We need the main cover for a small picking robot that is hired out and gets knocked. Origin at the robot's centre on top of its base; x to the rear, z up.

- Base rim: radius 200 about x = 14, flattened in front to x = -166 by an arc of radius 450.
- Four tabs with M4 threads, 12 above the base, at ±56.5° and ±115.5° about x = 14. Their outer faces lie about 197 out and lean in by 2.7°.
- Behind it, from x = 216, follows a sheet cover 271 wide, with a flat top at z = 67.
- Inside: a shaft sweeps within 60 of the upright at x = -45, up to z = 166. Two motors at the sides reach 190 out from x = 14 and 70 high; plugs on them reach 84, cranks near (-76, ±110) reach 97. A third drive lies across the rear, 57 high, and its motor reaches out to y = 131.

It must lift off upwards for service. Indoors, 400 a year, and no tool over €8,000.

A shell 400 mm wide at 400 a year, with €8,000 for tooling, rules out an injection mould. I vacuum form it in ABS, which takes knocks, with a wall of 2.5 mm.

Three shapes follow what lies inside. A low skirt follows the base rim and covers the side motors. A dome rises to about 190 mm, some 20 above the highest point of the shaft. A square hood, 67 high, runs back over the third drive and stops at x = 215, 1 mm before the rear cover; its end is open so that the two rooms join.

The sheet has to come off its tool upwards, so the front and the hood's sides lean by 3°. Outside rounds of 10 at the shoulder and 7 in the valley round the dome keep the sheet from thinning at sharp corners. The edge is trimmed 0.3 above the base so that it doesn't rub on the paint. Four 4.5 mm holes take the M4 screws.

CAD program (CadQuery, mm):

```python
"""Dome cover."""

import math
import cadquery as cq

PIVOT_R = 110
RIM_X = 14
FRONT_X, FRONT_R = -166, 450
COVER_WALL = 2.5
COVER_SEAM = 0.3
FRONT_DRAFT = 3
SKIRT = [(-8, 13.8, 200.4, 190), (35, 15.3, 198.2, 188), (80, 20, 194.4, 186), (125, 29.5, 187.5, 183)]  # z, centre x, radius, rear face x
SKIRT_CORNER, SHOULDER_ROUND, VALLEY_ROUND = 30, 10, 7
SHOULDER_Y = (125, 210)
SHOULDER = [(-190, 88, 82, 60), (-150, 101, 97, 76), (-100, 111, 108, 86), (-40, 117, 111, 87), (30, 118, 110, 85), (90, 116, 107, 84), (140, 100, 93, 74), (200, 80, 76, 60)]  # x, z in the middle, z at each SHOULDER_Y
DOME = [(70, -140, 164, 127, -52), (100, -139, 162, 125.5, -52), (122, -136, 157, 121, -52), (141, -131, 146, 113, -51), (156, -123, 130, 102, -49), (168, -114, 110, 88, -46),
        (177, -102, 87, 73, -42), (183, -88, 64, 57, -37), (187, -70, 39, 40, -30), (189, -50, 15, 23, -23), (189.7, -30, -10, 8, -20)]  # z, front x, rear x, half width, x where it is widest
DOME_MARK_X, DOME_MARK_Z, DOME_MARK_D, DOME_MARK_LEAN = 22, 187.9, 20, 4
HOOD_X, HOOD_Y, HOOD_Z, HOOD_DRAFT, HOOD_ROUND = 215, 137, 67, 3, 6  # the square part over the rear drive
COVER_SCREW_ANGLES, COVER_SCREW_Z, COVER_SCREW_R, SKIRT_LEAN = (56.5, 115.5, -115.5, -56.5), 12, 199.45, 2.7
SCREWS = {2: (3.8, 2, 1.5, 2.2, 0.4), 2.5: (4.5, 2.5, 2, 2.9, 0.45), 3: (5.5, 3, 2.5, 3.4, 0.5), 4: (7, 4, 3, 4.5, 0.7), 5: (8.5, 5, 4, 5.5, 0.8), 6: (10, 6, 5, 6.6, 1), 8: (13, 8, 6, 9, 1.25)}


def polar(r, angle, x=0):
    return x + r * math.cos(math.radians(angle)), r * math.sin(math.radians(angle))


def circle_of(pcd, count, start=0):
    return [polar(pcd / 2, start + 360 * k / count) for k in range(count)]


def egg(z, front, rear, half, widest):
    """A level section of the dome: two half ellipses that meet where it is widest."""
    points = [cq.Vector(widest + (rear - widest if c > 0 else widest - front) * c, half * s, z) for c, s in circle_of(2, 24)]
    return cq.Wire.assembleEdges([cq.Edge.makeSpline(points, periodic=True, parameters=list(range(25)))])


def cover_form(wall=0, past=0):
    """The cover's outside, or with a wall its inside, which runs past the open rear end."""
    skirt, shoulder, dome = [], [], []
    for z, x, r, rear in SKIRT:
        flat = rear - wall - x
        half = math.sqrt((r - wall) ** 2 - flat**2)
        section = (
            cq.Workplane("XY", origin=(x, 0, z))
            .moveTo(flat, half)
            .threePointArc((wall - r, 0), (flat, -half))
            .close()
            .val()
        )
        skirt.append(section.fillet2D(SKIRT_CORNER - wall, section.Vertices()))
    near, far = SHOULDER_Y
    for x, middle, inner, outer in SHOULDER:
        section = (
            cq.Workplane("YZ", origin=(x, 0, 0))
            .spline([(-far, outer - wall), (-near, inner - wall), (0, middle - wall), (near, inner - wall), (far, outer - wall)])
            .lineTo(far, -20)
            .lineTo(-far, -20)
            .close()
        )
        shoulder.append(section.val())
    for k, (z, front, rear, half, widest) in enumerate(DOME):
        below, above = DOME[max(k - 1, 0)], DOME[min(k + 1, len(DOME) - 1)]
        lean = math.atan2(below[3] - above[3], above[0] - below[0])
        side = wall * math.cos(lean)
        dome.append(egg(z - wall * math.sin(lean), front + side, rear - side, half - side, widest))
    low, lean = SKIRT[0][0], math.tan(math.radians(FRONT_DRAFT))
    # the flattened front
    front = cq.Solid.makeCone(FRONT_R - wall + 20 * lean, FRONT_R - wall - 140 * lean, 160, cq.Vector(FRONT_X + FRONT_R, 0, -20))
    form = (
        cq.Workplane(obj=cq.Solid.makeLoft(skirt))
        .intersect(cq.Solid.makeLoft(shoulder))
        .intersect(front)
        .faces(">Z")
        .edges()
        .fillet(SHOULDER_ROUND - wall)
    )
    # the valley where the dome meets the shoulder
    form = (
        form.union(cq.Solid.makeLoft(dome))
        .edges(cq.selectors.BoxSelector((-142, -128, 75), (168, 128, 125), boundingbox=True))
        .fillet(VALLEY_ROUND + wall)
    )
    draft = math.tan(math.radians(HOOD_DRAFT))
    top = HOOD_Z - wall
    bottom_half, top_half = HOOD_Y - wall - low * draft, HOOD_Y - wall - top * draft
    hood = (
        cq.Workplane("YZ", origin=(PIVOT_R, 0, 0))
        .polyline([(-bottom_half, low), (bottom_half, low), (top_half, top), (-top_half, top)])
        .close()
        .extrude(HOOD_X + past - PIVOT_R)
        .edges("|X and >Z")
        .fillet(HOOD_ROUND - wall)
    )
    # the corner where the hood leaves the skirt
    form = (
        form.union(hood)
        .edges(cq.selectors.BoxSelector((140, -145, low - 1), (195, 145, HOOD_Z + 3), boundingbox=True))
        .fillet(HOOD_ROUND - 1 + wall)
    )
    # the round flat on the crown
    mark = (
        cq.Workplane("XY", origin=(DOME_MARK_X, 0, DOME_MARK_Z - wall))
        .transformed(rotate=(0, DOME_MARK_LEAN, 0))
        .circle(DOME_MARK_D / 2 + wall / 4)
        .extrude(3)
    )
    return form.cut(mark)


def cover_screw_places():
    """Each cover screw's seat on the skirt; z points out of the cover."""
    return [
        cq.Location((RIM_X, 0, 0), (0, 0, 1), angle)
        * cq.Location((COVER_SCREW_R + 0.2 * math.cos(math.radians(angle)), 0, COVER_SCREW_Z), (0, 1, 0), 90 - SKIRT_LEAN)
        for angle in COVER_SCREW_ANGLES
    ]


below_seam = cq.Workplane("XY", origin=(0, 0, COVER_SEAM)).rect(600, 600).extrude(-30)
cover = cover_form().cut(cover_form(COVER_WALL, 20)).cut(below_seam)
for place in cover_screw_places():
    cover = cover.cut(cq.Workplane(cq.Plane(place)).circle(SCREWS[4][3] / 2).extrude(2 * COVER_WALL, both=True))

result = cover
```
